First segment of a two-joint prosthetic finger, 60 a year. All sizes are from the knuckle axis.

- **Palm:** a slot 14.2 mm wide with a 4 mm steel rod on the axis. Its stop face is 7.5 mm behind. On the thumb's side, from 1.9 mm off the finger's middle to the slot's wall, a pocket of 12.5 mm radius about the axis is sunk into that face, from 0.6 mm above the axis downward.
- **Outer segment:** jointed 25 mm ahead by a 5.6 mm pin, in a fork with an 8.6 mm gap. Its stop faces lie 6.5 mm behind that joint.
- **Motion:** both joints turn from 0 to 90°, the knuckle first.
- **Lines:** a 1 mm tendon on the palm side pulls 25 N and enters the palm 7.5 mm behind and 2.5 mm above the axis. A 1.5 mm elastic runs along the back and enters 5 mm below it.
- **Lock:** a tooth 2.2 to 5.8 mm from the finger's middle, on the thumb's side. Its front stands straight below the axis, raked back 6°, and its top is 9.2 mm down. It must hold the finger at 38° and at 90°.
- **Knocks:** 25 N backward or 30 N sideways, 74 mm ahead.

The lock sets the hardest case: 25 N at 74 mm, taken 9.2 mm from the axis, is about 200 N on the tooth. So the back is 10 mm deep, with a notch that starts 8.9 mm below the axis for 38° and a spur reaching 12.2 mm for 90°. Both run out in round roots, and 1 mm lead-ins help the tooth in.

A 13.6 mm barrel leaves 0.3 mm on each side in the slot, and an 8 mm tongue the same in the fork. A heel on the back meets the palm when the finger is straight. The bridge over the tendon stands 7.5 mm high and meets the same face at 90°.

One groove carries tendon and elastic. It is shifted by 0.45 mm, which gives the tendon 5.25 mm of lever at the knuckle and 4.35 mm at the straight outer joint, so the knuckle moves first.

I print it solid in PLA on its back. The 30 N sideways leaves the tongue's eye no margin by my estimate, so it needs a test.

CAD program (FreeCAD, mm):

```python
"""Long link."""

import math

import FreeCAD as App
import Part
from FreeCAD import Vector

CURL, FLEXION = 38, 90  # the knuckle's first locked angle, and the travel of each joint, which is also the second; both from straight
PLAY, LEAD_IN = 0.3, 0.5  # on each side of barrel and tongue; the chamfer where one piece enters another
LINK_WIDTH, LINK_BACK, LINK_SHOULDER, LINK_CHAMFER, BRIDGE_R = 13.6, 10, 2.2, 1.2, 4
BARREL_R, KNUCKLE_RIB_R = 5.2, 6.4
KNUCKLE_STOP, LINK_HEEL = 7.5, 3  # heel and bridge both meet the palm this far behind the knuckle; the heel's height
HEEL_TIE = (4, 2.5)  # length and height of the heel where it spans the elastic's groove
REST_NOTCH_R, SPUR_R, SPUR_Y, SPUR_PLAY = 8.9, 12.2, 2.2, 0.2
NOTCH_ROOT_R, SPUR_ROOT_R = 1.2, 3  # both faces run out in a round root
REST_LEAD_IN = 1  # on the edges of notch and spur, outside the seated tooth; by it the tooth draws the finger into place
TONGUE_WIDTH, TONGUE_R, RIB_HEIGHT = 8, 5.4, 4.2
TONGUE_PROFILE = [(9, RIB_HEIGHT), (0.7, TONGUE_R - 0.1), (-4.2, -3.2), (0, -LINK_BACK)]  # from the ribs round the middle joint to the back
GROOVE_WIDTH, GROOVE_R, TUNNEL_Z, TUNNEL_EDGE_R, TROUGH_AT = 3.4, 4.3, (4.5, 6.1), 0.9, 4.5
GROOVE_SHIFT = 0.45  # toward the palm side at the knuckle and toward the back at the middle joint, so that the knuckle bends first
FINGER_FACE = 6.5
LINE_WAY = 2.2
PIN_D = 5.6
PIN_BORE = PIN_D + PLAY
AXLE_D = 4
AXLE_BORE = AXLE_D + PLAY
FAR = 200


def line(*points):
    """A line through points of the side view (x, z)."""
    return Part.makePolygon([Vector(x, 0, z) for x, z in points])


def arc(*points):
    """An arc through three points of the side view (x, z)."""
    return Part.Arc(*[Vector(x, 0, z) for x, z in points]).toShape()


def polar(r, angle, centre=(0, 0)):
    """A point of the side view (x, z), by radius and angle in radians."""
    return (centre[0] + r * math.cos(angle), centre[1] + r * math.sin(angle))


def turn(angle):
    """A turn about the knuckle in the side view, from x toward z."""
    return App.Placement(Vector(0, 0, 0), App.Rotation(Vector(0, -1, 0), angle))


def across(wire, start, end):
    """A closed side view, extruded from y = start to y = end."""
    solid = Part.Face(wire).extrude(Vector(0, end - start, 0))
    return solid.translated(Vector(0, start, 0))


def rod(start, end, d):
    way = end - start
    return Part.makeCylinder(d / 2, way.Length, start, way)


def mouth(at, into, d, size=LEAD_IN):
    """The lead-in chamfer of a hole of diameter d."""
    return Part.makeCone(d / 2 + size, d / 2, size, at, into)


length = 25
bridge = (4.5, 10.5)

shoulder = length - FINGER_FACE
to_notch = App.Placement(Vector(0, 0, -REST_NOTCH_R), App.Rotation())
notch, spur = turn(CURL) * to_notch, turn(-math.degrees(SPUR_PLAY / REST_NOTCH_R))
root = (math.sqrt((KNUCKLE_RIB_R + SPUR_ROOT_R) ** 2 - SPUR_ROOT_R ** 2), SPUR_ROOT_R)

barrel = rod(Vector(0, -LINK_WIDTH / 2, 0), Vector(0, LINK_WIDTH / 2, 0), 2 * BARREL_R)
body = across(
    line((-shoulder, -LINK_BACK), (KNUCKLE_STOP, -LINK_BACK), (KNUCKLE_STOP, LINK_HEEL - LINK_BACK),
         (0, LINK_SHOULDER), (-shoulder, LINK_SHOULDER), (-shoulder, -LINK_BACK)),
    -LINK_WIDTH / 2, LINK_WIDTH / 2)
part = body.fuse(barrel).removeSplitter()
part = part.makeChamfer(LINK_CHAMFER, [
    e for e in part.Edges
    if e.CenterOfMass.z < -LINK_BACK + 0.01 and abs(e.CenterOfMass.y) > LINK_WIDTH / 2 - 0.01])
part = part.makeChamfer(LEAD_IN, [
    e for e in part.Edges
    if e.CenterOfMass.x > KNUCKLE_STOP - 0.01 and abs(e.CenterOfMass.y) > LINK_WIDTH / 2 - 0.01])

knuckle_rib = rod(Vector(0, -TONGUE_WIDTH / 2, 0), Vector(0, TONGUE_WIDTH / 2, 0), 2 * KNUCKLE_RIB_R)
tongue = across(
    line((0, -LINK_BACK), (0, RIB_HEIGHT), *[(x - length, z) for x, z in TONGUE_PROFILE], (0, -LINK_BACK)),
    -TONGUE_WIDTH / 2, TONGUE_WIDTH / 2)
nose = rod(Vector(-length, -TONGUE_WIDTH / 2, 0), Vector(-length, TONGUE_WIDTH / 2, 0), 2 * TONGUE_R)
nose = nose.makeChamfer(LEAD_IN, [e for e in nose.Edges if isinstance(e.Curve, Part.Circle)])
part = part.multiFuse([knuckle_rib, tongue, nose]).removeSplitter()

# The spur, and the notch beside it that takes the lock's tooth at CURL
spur_height = LINK_BACK - LINK_CHAMFER
low = -math.asin(spur_height / SPUR_R)
rise = math.atan2(root[1], root[0])
spur_wire = Part.Wire([
    line(polar(KNUCKLE_RIB_R, rise), (0, 0), (0, -spur_height), polar(SPUR_R, low)),
    arc(polar(SPUR_R, low), polar(SPUR_R, low / 2), (SPUR_R, 0)),
    line((SPUR_R, 0), (root[0], 0)),
    arc((root[0], 0), polar(SPUR_ROOT_R, 1.25 * math.pi + rise / 2, root), polar(KNUCKLE_RIB_R, rise)),
])
part = part.fuse(across(spur_wire, SPUR_Y, LINK_WIDTH / 2).transformed(spur.toMatrix())).removeSplitter()
notch_wire = Part.Wire([
    line((0, 0), (0, -FAR), (FAR, -FAR), (FAR, 0), (2 * NOTCH_ROOT_R, 0)),
    arc((2 * NOTCH_ROOT_R, 0), (NOTCH_ROOT_R, NOTCH_ROOT_R), (0, 0)),
])
part = part.cut(across(notch_wire, GROOVE_WIDTH / 2, GROOVE_WIDTH / 2 + LINK_WIDTH).transformed(notch.toMatrix()))

# The lead-ins for the tooth, at CURL and at FLEXION
sections = []
for grow in (0, 2 * REST_LEAD_IN):
    near, far = -grow, SPUR_R + grow
    section = line((near, -near), (far, -near), (far, -far), (near, -far), (near, -near))
    sections.append(section.translated(Vector(0, LINK_WIDTH / 2 - REST_LEAD_IN + grow, 0)))
lead_in = Part.makeLoft(sections, True, True)
for corner in (notch, spur * turn(FLEXION) * to_notch):
    part = part.cut(lead_in.transformed(corner.toMatrix()))

# One groove runs right round: the tendon lies in it on the palm side, the elastic on the back.
front, back = (0, GROOVE_SHIFT), (-length, -GROOVE_SHIFT)
tilt = math.atan2(2 * GROOVE_SHIFT, length)
up, down = tilt + math.pi / 2, tilt - math.pi / 2
core = across(
    Part.Wire([
        arc(polar(GROOVE_R, up, front), polar(GROOVE_R, tilt, front), polar(GROOVE_R, down, front)),
        line(polar(GROOVE_R, down, front), polar(GROOVE_R, down, back)),
        arc(polar(GROOVE_R, down, back), polar(GROOVE_R, tilt + math.pi, back), polar(GROOVE_R, up, back)),
        line(polar(GROOVE_R, up, back), polar(GROOVE_R, up, front)),
    ]),
    -GROOVE_WIDTH / 2, GROOVE_WIDTH / 2)
trough = Part.makeBox(length - TROUGH_AT - bridge[1], GROOVE_WIDTH, TONGUE_R,
                      Vector(TROUGH_AT - length, -GROOVE_WIDTH / 2, 0))
tie = Part.makeBox(HEEL_TIE[0], GROOVE_WIDTH, HEEL_TIE[1],
                   Vector(KNUCKLE_STOP - HEEL_TIE[0], -GROOVE_WIDTH / 2, -LINK_BACK))
groove = Part.makeBox(FAR, GROOVE_WIDTH, FAR, Vector(-FAR / 2, -GROOVE_WIDTH / 2, -FAR / 2))
groove = groove.cut(core).fuse(trough).cut(tie)
part = part.cut(groove).removeSplitter()

arch = Part.makeBox(bridge[1] - bridge[0], LINK_WIDTH, KNUCKLE_STOP, Vector(-bridge[1], -LINK_WIDTH / 2, 0))
arch = arch.makeFillet(BRIDGE_R, [
    e for e in arch.Edges
    if e.CenterOfMass.z > KNUCKLE_STOP - 0.01 and abs(e.CenterOfMass.y) > LINK_WIDTH / 2 - 0.01])
part = part.fuse(arch).removeSplitter()

# The tendon's tunnel under the bridge, whose roof has rounded edges
tunnel, roof = [
    Part.makeBox(bridge[1] - bridge[0], LINE_WAY, KNUCKLE_STOP, Vector(-bridge[1], -LINE_WAY / 2, z))
    for z in TUNNEL_Z]
roof = roof.makeFillet(TUNNEL_EDGE_R, [
    e for e in roof.Edges
    if e.CenterOfMass.z < TUNNEL_Z[1] + 0.01 and abs(e.CenterOfMass.y) < 0.01])
part = part.cut(tunnel.cut(roof))

for x, width, bore in ((0, LINK_WIDTH, AXLE_BORE), (-length, TONGUE_WIDTH, PIN_BORE)):
    part = part.cut(rod(Vector(x, -LINK_WIDTH, 0), Vector(x, LINK_WIDTH, 0), bore))
    for side in (1, -1):
        part = part.cut(mouth(Vector(x, side * width / 2, 0), Vector(0, -side, 0), bore))

result = part.removeSplitter()
Part.show(result)
```
